A torch lead and a wire conduit are clamped together on the turning ring of a welding head, and must not creep when they are pulled. Two metal jaws close to a fixed gap of 31 mm. I want a soft lining on each, the same for both: 120 a year.

The lead is 17 mm thick with a braided sleeve and lies against one jaw. The 8 mm plastic conduit nests beside it against the other. Together they stand 24 mm high. The jaws are 20 mm wide along the leads. Across them there is room from the post's side, 4.5 mm from its axis, to the jaw's wall at 22 mm. The pair must hold against a pull of 90 N without crushing the gas hose inside the lead. The arc gives off ozone, and the lead gets warm.

The gap leaves 31 − 24 = 7 mm for two linings. Rubber 5 mm thick is 10 mm in all, so each pad gives way by 1.5 mm when the jaws are shut. As the gap is fixed, the squeeze is the same every time and the gas hose can't be crushed by a heavy hand. I estimate a grip of about 110 N, which a pull test should confirm.

EPDM stands ozone and warmth. A hardness of 60 Shore A is soft enough to wrap round lead and conduit.

The pad covers the jaw's full 20 mm of width along the leads. Across them it is 15 mm, from 5 to 20 mm off the post's axis, so it touches neither post nor wall and has room to bulge. A plain rectangle fits both jaws. It is laser-cut from sheet.

The model, in CadQuery:

```python
"""Lead pad."""

import cadquery as cq

CLIP_W = 20
PAD_X = (5, 20)
PAD_T = 5

result = (
    cq.Workplane("XY")
    .center(sum(PAD_X) / 2, 0)
    .rect(PAD_X[1] - PAD_X[0], CLIP_W)
    .extrude(PAD_T)
)
```
